This tube returns cold refrigerant vapour to a compressor that shakes on rubber mounts. Datum: the mouth of the compressor's socket, which faces +y; z is up.

- Both sockets are copper and take 8 mm tube, 8 mm deep, for brazing.
- The other socket's mouth is at x 120, y -185, z 95 mm and faces down. It is fixed.
- The compressor moves by up to 1 mm. Aim for 30 MPa or less in the tube for that movement.
- A 2 mm capillary is soldered along 140 mm of the line, and follows it round one bend.
- Lagging of 28 mm outside diameter covers the whole line.
- Room: side wall at y 40.8; rear wall at x -107; a fan from x 180; shelf flanges from z 108. The compressor's top is at z 48.
- Low-side pressure: up to 16 bar at rest.
- 2,500 a year.

Flexibility governs the shape. A straight copper run clamped at both ends and pushed sideways by 1 mm sees 3 x E x d / L², so 30 MPa would need √(3 x 117,000 x 8 / 30), or about 306 mm. The line therefore wanders before it reaches the fixed socket.

From the compressor it runs 24 mm out, drops 45 mm, goes 60 mm back and rises 112 mm. Then it runs 180 mm forward, crosses 209 mm over the compressor and turns up into the socket. There are long legs along all three axes, so movement in any direction bends a leg that lies across it. The stress remains to be measured.

The tube is copper, 8 x 0.7 mm, for brazing and easy bending. At 16 bar its hoop stress is only 9 MPa. All bends have a 16 mm radius, two diameters, so one tool makes them. The capillary lies on the last 35 mm of the upper run's straight, on the 25 mm bend after it and on 81 mm of the crossing, 141 mm in all. Beside the wall, the lagging clears by 2.8 mm.

The model, in OpenSCAD:

```openscad
// Suction line, z up. The brief's datum, the mouth of the compressor's socket,
// is at [SUCTION_X, STUB_Y, STUB_Z] here.

$fn = 96;

LINE_TUBE = [8, 0.7, 16];  // outer diameter, wall, bend radius
SOCKET = 8;
EVAPORATOR_END = 245;
LEG_Y = 11;
EVAPORATOR_LEG_X = 230;
SUCTION_Y = -85;
COLD_ENDS = [for (y = [LEG_Y, SUCTION_Y]) [EVAPORATOR_LEG_X, y]];
STUB_Y = 100;
STUB_Z = 150;
SUCTION_X = 110;

// Vector w, square to a, carried t degrees round a bend from a towards b
function turned(w, a, b, t) =
    let (n = cross(a, b))
    (w * n) * n + (w * b) * (cos(t) * b - sin(t) * a);

// Sideways direction of the section on leg i; the first leg is horizontal
function side(dirs, i) =
    i == 0 ? [0, 0, 1] : turned(side(dirs, i - 1), dirs[i - 1], dirs[i], 90);

// Sections [centre, side, tangent] along a path with right-angled, rounded corners
function bent(corners, radius) =
    let (
        last = len(corners) - 1,
        dirs = [for (i = [0 : last - 1])
            (corners[i + 1] - corners[i]) / norm(corners[i + 1] - corners[i])],
        steps = $fn / 4
    )
    [
        [corners[0], side(dirs, 0), dirs[0]],
        for (i = [1 : last - 1])
            let (a = dirs[i - 1], b = dirs[i], s = side(dirs, i - 1))
            for (k = [0 : steps])
                let (t = 90 * k / steps)
                [
                    corners[i] + radius * ((sin(t) - 1) * a + (1 - cos(t)) * b),
                    turned(s, a, b, t),
                    cos(t) * a + sin(t) * b
                ],
        [corners[last], side(dirs, last - 1), dirs[last - 1]]
    ];

function ring(section, r) =
    let (u = section[1], v = cross(section[2], section[1]))
    [for (j = [0 : $fn - 1])
        let (q = 360 * j / $fn)
        section[0] + r * (cos(q) * u + sin(q) * v)];

// The skin runs out along the outside and back along the bore
module tube(path, d, wall) {
    m = len(path);
    rings = [
        for (i = [0 : m - 1]) ring(path[i], d / 2),
        for (i = [m - 1 : -1 : 0]) ring(path[i], d / 2 - wall)
    ];
    count = len(rings);
    polyhedron(
        points = [for (r = rings) for (p = r) p],
        faces = [
            for (i = [0 : count - 1])
                let (here = i * $fn, next = ((i + 1) % count) * $fn)
                for (j = [0 : $fn - 1])
                    let (k = (j + 1) % $fn)
                    [here + j, next + j, next + k, here + k]
        ],
        convexity = 10
    );
}

SUCTION_RUN = [124, 217];
SUCTION_LOOP = [50, 105];

function suction_path(start = STUB_Y - SOCKET, end = EVAPORATOR_END + SOCKET) =
    let (
        y = SUCTION_RUN[0], high = SUCTION_RUN[1],
        rear = SUCTION_LOOP[0], low = SUCTION_LOOP[1]
    )
    bent([
        [SUCTION_X, start, STUB_Z],
        [SUCTION_X, y, STUB_Z],
        [SUCTION_X, y, low],
        [rear, y, low],
        [rear, y, high],
        [EVAPORATOR_LEG_X, y, high],
        concat(COLD_ENDS[1], [high]),
        concat(COLD_ENDS[1], [end])
    ], LINE_TUBE[2]);

tube(suction_path(), LINE_TUBE[0], LINE_TUBE[1]);
```
